One upright of a welded bracket carries the shoulder drive of a robot arm. Ten a year. The datum is the shoulder axis; forward and up are positive.

- It is welded to a 288 mm square steel base plate whose top is at −197 mm.
- The drive housing enters from outside: spigot Ø169.9, flange Ø200, twelve M6 screws on radius 92, the first straight forward, and two Ø6 dowels there, 15° above straight back and 15° below straight forward.
- The arm's hub, Ø212, turns on the inner side. Its face is 26 mm inward of the flange's seat and must not be touched.
- An air cylinder is anchored outside by an M10 screw at 14 mm forward, 138 mm up. It pulls with up to 1.7 kN, 22 mm out from the upright.
- Drive torque peaks at 800 N m.
- The housing's seat must be square to the shoulder axis.

Welding to a steel base calls for S235, here 25 mm plate, laser-cut. The bracket is welded and stress-relieved first. Then a Ø202 spot face is cut 1 mm deep and the Ø170 bore made from the same setting, so distortion doesn't reach the drive. The 24 mm left under the flange keeps 2 mm clear of the turning hub.

The foot is 276 mm wide. From 70 mm below the axis the sides close in to a 115 mm radius round the bore, which leaves 14 mm outside the spot face. An ear with a 16 mm radius reaches up to the cylinder's anchor, whose M10 thread runs through the full 25 mm.

M6 screws drawn to 10 N m give about 8.3 kN each, so friction holds 12 × 8.3 kN × 0.15 × 0.092 m = 1,370 N m against 800. The dowels fix the housing once it is set true. Two Ø38 holes pierce the lower corners.

CAD program (FreeCAD, mm):

```python
"""Near cheek."""

import math
import FreeCAD as App
import Part
from FreeCAD import Vector

TIGHT = 0.03
SKIM = 1  # milled off the welded upright, where the drive housing's flange lies


def circle_of(radius, count, start=0):
    return [(radius * math.cos(a), radius * math.sin(a)) for a in (math.radians(start + 360 * k / count) for k in range(count))]


BEAM_H = 120
BEAM_Z = 45
SEAT_T = 12
RAIL_Z = BEAM_Z + BEAM_H + SEAT_T
BLOCK_TOP = 42
CARRIAGE_T = 11
CARRIAGE_Z = RAIL_Z + BLOCK_TOP
BASE_Z = CARRIAGE_Z + CARRIAGE_T
PEDESTAL_TOP = 32
WAIST_BEARING = dict(bore=160, outer=295, width=35, pitch=227.5, roller=14, count=12, inner_circle=92, outer_circle=135, thread=10, head=17.5, sink=10.8)
TABLE_Z = BASE_Z + PEDESTAL_TOP + WAIST_BEARING["width"]
BOSS_TOP = 125
COLUMN_H = 349
COLUMN_Z = TABLE_Z + BOSS_TOP
BRACKET_Z = COLUMN_Z + COLUMN_H
BRACKET_T = 12
SHOULDER_Z = 980
CHEEK_L = 276
CHEEK_T = 25
CHEEK_R = 115
CHEEK_KNEE = -70
CHEEK_HOLES = [(-80, -142), (80, -142)]
CHEEK_HOLE = 38
CHEEK_FOOT = BRACKET_Z + BRACKET_T - SHOULDER_Z
EAR_R, EAR_ROOT = 16, (40, 88)
HOUSING_D = 200
HOUSING_PILOT = 170
HOUSING_SCREWS, HOUSING_DOWELS, HOUSING_DOWEL = circle_of(92, 12), circle_of(92, 2, 15), (6, 36)
BALANCER_FOOT = (-14, 138)
ANCHOR_SCREW = 10
MIDDLE = [(0, 0)]


def holes(shape, top, points, d, depth):
    return shape.cut([Part.makeCylinder(d / 2, depth, Vector(x, y, top - depth)) for x, y in points])


def seat(shape, top, points, d, depth, lead=0.5):
    """A bore with a lead-in."""
    shape = holes(shape, top, points, d, depth)
    return shape.cut([Part.makeCone(d / 2, d / 2 + lead, lead, Vector(x, y, top - lead)) for x, y in points])


def cheek():
    """Its origin lies on the shoulder axis, in the inner face; x points back, y up and z outward."""
    x = CHEEK_L / 2
    a = math.atan2(CHEEK_KNEE, x) + math.acos(CHEEK_R / math.hypot(x, CHEEK_KNEE))
    u, v = CHEEK_R * math.cos(a), CHEEK_R * math.sin(a)
    sides = Part.makePolygon([Vector(-u, v, 0), Vector(-x, CHEEK_KNEE, 0), Vector(-x, CHEEK_FOOT, 0), Vector(x, CHEEK_FOOT, 0), Vector(x, CHEEK_KNEE, 0), Vector(u, v, 0)])
    crown = Part.Arc(Vector(u, v, 0), Vector(0, CHEEK_R, 0), Vector(-u, v, 0)).toShape()
    plate = Part.Face(Part.Wire(sides.Edges + [crown])).extrude(Vector(0, 0, CHEEK_T))

    corners = [Vector(*EAR_ROOT, 0), Vector(*BALANCER_FOOT, 0), Vector(BALANCER_FOOT[0], EAR_ROOT[1], 0)]
    ear = Part.Face(Part.makePolygon(corners + corners[:1])).makeOffset2D(EAR_R).extrude(Vector(0, 0, CHEEK_T))

    plate = plate.fuse(ear).removeSplitter()
    plate = holes(plate, CHEEK_T, CHEEK_HOLES, CHEEK_HOLE, CHEEK_T)
    plate = holes(plate, CHEEK_T, MIDDLE, HOUSING_D + 2, SKIM)
    plate = seat(plate, CHEEK_T - SKIM, MIDDLE, HOUSING_PILOT, CHEEK_T)
    plate = holes(plate, CHEEK_T, HOUSING_SCREWS, 6, CHEEK_T)
    return holes(plate, CHEEK_T, [BALANCER_FOOT], ANCHOR_SCREW, CHEEK_T)


result = holes(cheek(), CHEEK_T, HOUSING_DOWELS, HOUSING_DOWEL[0] - TIGHT, CHEEK_T)
Part.show(result)
```
